Needed: a carrier for the electronics in a drone's nose, which also holds the plastic nose cover.
- Datum: the row of four M4 threads in the front crossbeam's underside, at y = ±34 and ±90. That face climbs 10° toward the front. x forward, z up.
- Power case, about 90 × 148 mm, level, on four pressed-in M3 standoffs at x = 49 and 105, y = ±78.5.
- Flight controller 46 × 68 mm round (148, -8); radio 30 × 36 mm round (138, 50).
- Two braces from the beam's top arrive at (102, ±94), with M4 screws.
- Cover screws, M3: two at (199, ±41, 29), where the 2.2 mm skin leans 29° forward; two at (100, ±128, 94), where it falls 20° outward.
- A hand may push on the nose with 100 N.
- Spray mist under the cover. 1,000 a year.

Every interface is a flat patch at its own angle, which is what folded sheet does well. A stamping die would not pay at 1,000 a year, so the blank is laser-cut from 2 mm 5052-H32, folded on the brake and powder coated. The alloy takes the 2 mm inner bend radius without cracking.

The floor is level and 208 mm wide, and narrows to 96 mm toward the nose. At the back a full-width flap bends by 10° to lie on the beam. At the front a lip follows the leaning skin. Two strips, 14 mm wide, rise at the sides and fold over under the upper cover screws. Lips and strips have 4.2 mm holes for M3 clinch nuts, so the cover's screws go in from outside.

A push of 100 N at the nose would put about 125 MPa into the rear bend if the tray stood alone. The braces at x = 102 take most of that. A 62 × 60 mm window under the case saves 19 g, but makes the floor beside it the weakest place. At the braces the push still has a lever of 97 mm: 9.7 N·m, or about 100 MPa in the 148 mm of width that is left there. A window 116 mm wide would save 38 g, but leave only 92 mm of floor and put about 160 MPa into it. That is all the yield strength that 5052-H32 is sure to have.

CAD program (OpenSCAD, mm):

```openscad
// Tray. Carries the electronics and the hood, which is the nose cover.
// The row of threads in the crossbeam lies at x = 252.1, z = 516 here; x forward, z up.

$fn = 96;

RAIL_H = 56;
RAIL_SLOPE = 10;
RAIL_CENTRE = [3, 500.5];                      // x, z: middle of the drone's frame, which slopes with the crossbeam
TRAY_BOLT_X = 248;
TRAY_BOLT_Y = [-90, -34, 34, 90];
HOOD_WALL = 2.2;
HOOD_TOP = 620;
CHIN = [[458, 558], [407, 467]];               // x, z of the hood's skin
SHOULDER = [[101, HOOD_TOP], [183, 590]];      // y, z of the hood's skin
ROOF_SCREW = [352, 128];                       // x, y
CHIN_SCREW = [41, 545];                        // y, z
TRAY_Z = 520;
TRAY_T = 2;
TRAY_R = 2;
TRAY_HALF = 104;
TRAY_TAIL = 236;
WING_W = 14;
WING_LIP = 7;
CHIN_HALF = 48;
CHIN_LIP = 7;
STAY_X = 354;
STAY_Y = 94;
TRAY_WINDOW = [62, 60, 10];                    // under the case; the floor beside it bears a push on the nose
CASE_X = 329;
CASE_EARS = [28, 78.5];
SIDES = [-1, 1];

TRAY_MID = TRAY_Z - TRAY_T / 2;
TRAY_PLAN = [[280, TRAY_HALF], [362, TRAY_HALF], [426, CHIN_HALF], [430, CHIN_HALF]];
LAP = 1;                                       // flaps reach this far into the floor
BEND_STEPS = 24;

function unit(v) = v / norm(v);
function left(v) = [-v.y, v.x];
function along(line) = unit(line[1] - line[0]);
function reverse(p) = [for (i = [len(p) - 1 : -1 : 0]) p[i]];

// The point of a line at a given x or y
function at_x(line, x) =
    let (d = line[1] - line[0])
    [x, line[0].y + (x - line[0].x) * d.y / d.x];
function at_y(line, y) =
    let (d = line[1] - line[0])
    [line[0].x + (y - line[0].y) * d.x / d.y, y];

// A point of the skin, moved inward to the middle of the flap under it
function under(line, p) = p - (HOOD_WALL + TRAY_T / 2) * left(along(line));

// A point on the middle of the tail flap, x along the rail
function seat(x) =
    let (d = [cos(RAIL_SLOPE), sin(RAIL_SLOPE)])
    RAIL_CENTRE + x * d - (RAIL_H / 2 + TRAY_T / 2) * left(d);

// The arc round corner b, at a distance to the left of the middle line
function bend(a, b, c, distance) =
    let (
        u = unit(b - a),
        v = unit(c - b),
        turn = atan2(cross(u, v), u * v),
        r = sign(turn) * (TRAY_R + TRAY_T / 2),
        centre = b - u * r * tan(turn / 2) + left(u) * r,
        start = atan2(u.y, u.x)
    )
    [for (i = [0 : BEND_STEPS])
        let (t = start + turn * i / BEND_STEPS)
        centre + (distance - r) * [-sin(t), cos(t)]];

function edge(corners, distance) =
    let (n = len(corners))
    [
        corners[0] + distance * left(unit(corners[1] - corners[0])),
        for (i = [1 : n - 2])
            each bend(corners[i - 1], corners[i], corners[i + 1], distance),
        corners[n - 1] + distance * left(unit(corners[n - 1] - corners[n - 2]))
    ];

// A bent flap from the corners of its middle line, with a row of holes across its last leg
module bent_strip(width, corners, hole, d, row = [0]) {
    n = len(corners);
    leg = corners[n - 1] - corners[n - 2];
    difference() {
        linear_extrude(width, center = true)
            polygon(concat(edge(corners, TRAY_T / 2), reverse(edge(corners, -TRAY_T / 2))));
        for (w = row)
            translate([hole.x, hole.y, w])
                rotate([0, 0, atan2(leg.y, leg.x)])
                    rotate([90, 0, 0])
                        cylinder(d = d, h = 2 * TRAY_T, center = true);
    }
}

module tail_flap() {
    knee = at_y([seat(0), seat(TRAY_TAIL)], TRAY_MID);
    rotate([90, 0, 0])
        bent_strip(2 * TRAY_HALF,
                   [[TRAY_PLAN[0].x + LAP, TRAY_MID], knee, seat(TRAY_TAIL)],
                   seat(TRAY_BOLT_X), 4.5, TRAY_BOLT_Y);
}

module chin_flap() {
    hole = under(CHIN, at_y(CHIN, CHIN_SCREW[1]));
    knee = at_y([hole, hole + along(CHIN)], TRAY_MID);
    rotate([90, 0, 0])
        bent_strip(2 * CHIN_HALF,
                   [[TRAY_PLAN[3].x - LAP, TRAY_MID], knee, hole + unit(hole - knee) * CHIN_LIP],
                   hole, 4.2, SIDES * CHIN_SCREW[0]);
}

module wing() {
    hole = under(SHOULDER, at_x(SHOULDER, ROOF_SCREW[1]));
    knee = [hole.x - (ROOF_SCREW[1] - TRAY_HALF - 6), TRAY_MID];
    top = at_x([hole, hole + along(SHOULDER)], knee.x);
    translate([ROOF_SCREW[0], 0, 0])
        rotate([90, 0, 90])
            bent_strip(WING_W,
                       [knee - [6, 0], knee, top, hole + unit(hole - top) * WING_LIP],
                       hole, 4.2);
}

module tray_floor() {
    difference() {
        polygon(concat(TRAY_PLAN, [for (p = reverse(TRAY_PLAN)) [p.x, -p.y]]));
        translate([CASE_X, 0])
            offset(r = TRAY_WINDOW[2])
                square([TRAY_WINDOW[0] - 2 * TRAY_WINDOW[2], TRAY_WINDOW[1] - 2 * TRAY_WINDOW[2]], center = true);
        for (b = SIDES) {
            for (a = SIDES)
                translate([CASE_X + a * CASE_EARS[0], b * CASE_EARS[1]])
                    circle(d = 4.2);
            translate([STAY_X, b * STAY_Y])
                circle(d = 4.5);
        }
    }
}

union() {
    translate([0, 0, TRAY_Z - TRAY_T])
        linear_extrude(TRAY_T)
            tray_floor();
    tail_flap();
    chin_flap();
    wing();
    mirror([0, 1, 0])
        wing();
}
```
